Where the torch cable leaves the root of a welding robot's upper arm, it passes a cast wall that would chafe it. The wall has an unmachined 72 mm hole and is 14 to 16 mm thick round it, as its front face leans with the casting's draft; on its front, a recess 86 mm across and 2 to 4 mm deep surrounds the hole and leaves 12 mm of wall behind it. The torch cable, up to 19 mm thick, runs through the centre. A sensor cable, up to 6 mm, passes 13 mm to the right of the centre, seen from behind, and 10 mm below it. Both twist and slide as the arm rolls, and the torch cable bends away in front. Weld spatter should stay out of the arm. The piece goes in from the front by hand, before the cables, and 800 are needed a year.

The hole is as cast, so whatever sits in it must take up the casting's tolerance, and the cables need an edge that doesn't cut. Both point to rubber: NBR, pressed in a two-plate mould that parts at the plane of the recess floor.

A 12 mm barrel fills the hole behind the recess. It is 74.4 mm across at its widest, so the 72 mm hole squeezes it and holds it without screws. Its leading end tapers to 69.6 mm to start by hand. An 84 mm collar rests in the recess and stops it from going through.

The passage is 44 mm wide and flares to 54 mm in front, where the torch cable bends away. A skirt 1.5 mm thick closes it down to a 19 mm hole, with a 6.5 mm eye for the sensor cable. The skirt is thin enough to give as the cables turn and slide, yet it keeps most spatter out.

CAD program (CadQuery, mm):

```python
"""Hose guide. The origin is the hole's centre on the recess floor: x to the left as seen from behind, y up, z to the front."""

import cadquery as cq

GUIDE_D = 72

GUIDE_LIP, GUIDE_EYE, GUIDE_EYE_D = 19, (-13, -10), 6.5  # a thin skirt closes round torch cable and sensor cable, and lets them turn and slide
GUIDE_PROFILE = [(24, -12), (GUIDE_D / 2 - 1.2, -12), (GUIDE_D / 2 + 1, -9), (GUIDE_D / 2 + 1.2, 0), (42, 0), (41.8, 3), (36, 8), (27, 8), (22.2, 3), (22, 0),
                 (GUIDE_LIP / 2, 0), (GUIDE_LIP / 2 + 0.5, -1.5), (22, -1.5), (22.3, -10)]

piece = cq.Workplane("XZ").polyline(GUIDE_PROFILE).close().revolve(360, (0, 0, 0), (0, 1, 0))

sensor_cable = cq.Workplane("XY").center(*GUIDE_EYE).circle(GUIDE_EYE_D / 2).extrude(-2)

result = piece.cut(sensor_cable)
```
